The outer face of the reducer on a robot's wrist is open and has to be closed grease-tight. The face is flat and 192 in diameter. Ten access holes of 18 lie on a circle of 112, and a shaft hole of 20 is in the middle; the shaft ends just below the face. Twelve M8 screws on a circle of 172 hold the reducer, whose flange is 18 thick, to a cast aluminium frame tapped 18 deep. They are of class 12.9 and 40 long, and may hold the cover as well. The cover has no load but the grease, though it rides at the end of the arm, where weight counts. Chips and coolant reach it. 100 a year.

The twelve screws are there anyway, so the cap goes under their heads and needs none of its own. Its rim is 6 thick: with the reducer's 18 and a washer of 1.6 that leaves 14.4 of a 40 mm screw in the aluminium frame, 1.8 diameters, which is enough.

The bare heads are too small for the rim. Fully tightened, each screw pulls about 30 kN, and a head of 13 over a hole of 9 bears on 69 mm²: 430 MPa, where 6061-T6 yields at about 275. So each screw has a hardened washer, 16 across and 1.6 thick, which brings the pressure to 220 MPa.

The same screws hold up the wrist. With them out, the frame swings down with its tool, even with the motor's brake on. A plain cap gives no warning of that, so a label on its flat top, 140 across, says: prop the wrist before loosening these screws. It is laminated polyester of a grade made for coolant, stuck on over the paint.

The rim matches the reducer's 192 and is relieved inside 140. The access holes reach out to 130, so a flat band 26 wide lies all round them and takes the sealant. The middle stands 14 proud of the rim, and its top is 5 thick. Its foot is 154 across, which keeps it 2.5 clear of the screw heads and 1 clear of their washers.

Aluminium 6061 keeps it light, and the shape is fully round, so it is turned on both sides from bar. The twelve 9 mm holes are drilled in a jig, and it is painted, except on the flat band and under the washers, where paint would creep and slacken the screws.

The model, in build123d:

```python
"""Reducer cap. z runs outward along the shaft from the wrist's centre; the reducer's outer face, on which the cap lies, is at z = 122."""

import math
from collections import namedtuple
from build123d import *

FAR_RING_FACE = 104
CAP_FACE = 142
REDUCER_5_RING = (172, 12, 8)
REDUCER_5_D = 192
REDUCER_5_T = 18
CLEARANCE = {4: 4.5, 5: 5.5, 6: 6.6, 8: 9, 10: 11, 12: 13.5, 16: 17.5, 20: 22, 24: 25}
COUNTERBORE = {4: 8, 5: 10, 6: 11, 8: 15, 10: 17.5, 12: 20, 16: 25}
CUT = Mode.SUBTRACT


def ring(circle, count, start=0.0):
    turns = [math.radians(start + 360 * k / count) for k in range(count)]
    return [(circle / 2 * math.cos(t), circle / 2 * math.sin(t)) for t in turns]


def outline(points, on=Plane.XY, radius=0):
    """A closed polygon on a plane; a third number on a point, or radius, rounds that corner."""
    edges, ends = [], []
    for before, corner, after in zip([points[-1], *points], points, [*points[1:], points[0]]):
        at, r = Vector(*corner[:2]), corner[2] if len(corner) > 2 else radius
        a, b = (Vector(*before[:2]) - at).normalized(), (Vector(*after[:2]) - at).normalized()
        half = math.radians(a.get_angle(b)) / 2
        ends.append((at + a * (r / math.tan(half)), at + (a + b).normalized() * (r / math.sin(half) - r) if r else None, at + b * (r / math.tan(half))))
    for (start, middle, end), following in zip(ends, [*ends[1:], ends[0]]):
        if middle is not None:
            edges.append(Edge.make_three_point_arc(start, middle, end))
        edges.append(Edge.make_line(end, following[0]))
    face = Face(Wire(edges))
    return on * (face if face.normal_at().Z > 0 else -face)


Turned = namedtuple("Turned", "outer inner")


def half_section(shape, on=Plane.XY):
    inner = shape.inner or [(0, shape.outer[0][1]), (0, shape.outer[-1][1])]
    return outline([*shape.outer, *inner[::-1]], Plane(on.origin, on.x_dir, -on.y_dir))


def turn(shape, on=Plane.XY, mode=Mode.ADD):
    revolve(half_section(shape, on), Axis(on.origin, on.z_dir), mode=mode)


Holes = namedtuple("Holes", "kind plane at d depth through sink sink_d pitch", defaults=(True, 0, 0, 0))


def clear(plane, at, screw, depth, sink=0, sink_d=None):
    """Clearance holes from a plane that looks out of the metal, counterbored by sink."""
    return Holes("drill", plane, at, CLEARANCE[screw], depth, True, sink, sink_d or (COUNTERBORE[screw] if sink else 0))


def drill(*patterns):
    for h in patterns:
        over = 0.5 * h.through
        with Locations(*[h.plane.location * Pos(*p) for p in h.at]):
            steps = [(h.sink_d / 2, 0), (h.sink_d / 2, -h.sink), (h.d / 2, -h.sink)] if h.sink else [(h.d / 2, 0)]
            if h.kind == "countersink":
                steps = [(h.sink_d / 2, 0), (h.d / 2, (h.d - h.sink_d) / 2)]
            steps.append((h.d / 2, -h.depth - over))
            if h.kind == "tap" and not h.through:
                core = (h.d - h.pitch) / 2
                steps += [(core, -h.depth), (core, -h.depth - 3 * h.pitch)]
            add(Solid.revolve(half_section(Turned(steps, ())), 360, Axis.Z), mode=CUT)


def bolt_ring(spec, start=0.0):
    return ring(spec[0], spec[1], start)


CAP_Y = FAR_RING_FACE + REDUCER_5_T
CAP_SHAPE = Turned([(REDUCER_5_D / 2, CAP_Y), (REDUCER_5_D / 2, CAP_Y + 5), (REDUCER_5_D / 2 - 1, CAP_Y + 6), (77, CAP_Y + 6), (70, CAP_FACE)], [(70, CAP_Y), (70, CAP_Y + 3), (64, CAP_FACE - 5), (0, CAP_FACE - 5), (0, CAP_FACE)])
CAP_HOLES = clear(Plane.XY.offset(CAP_Y + 6), bolt_ring(REDUCER_5_RING, 15), 8, 6)  # a hardened washer, 16 x 1.6, lies under each screw's head

with BuildPart() as cap:
    turn(CAP_SHAPE)
    drill(CAP_HOLES)

result = cap.part
```
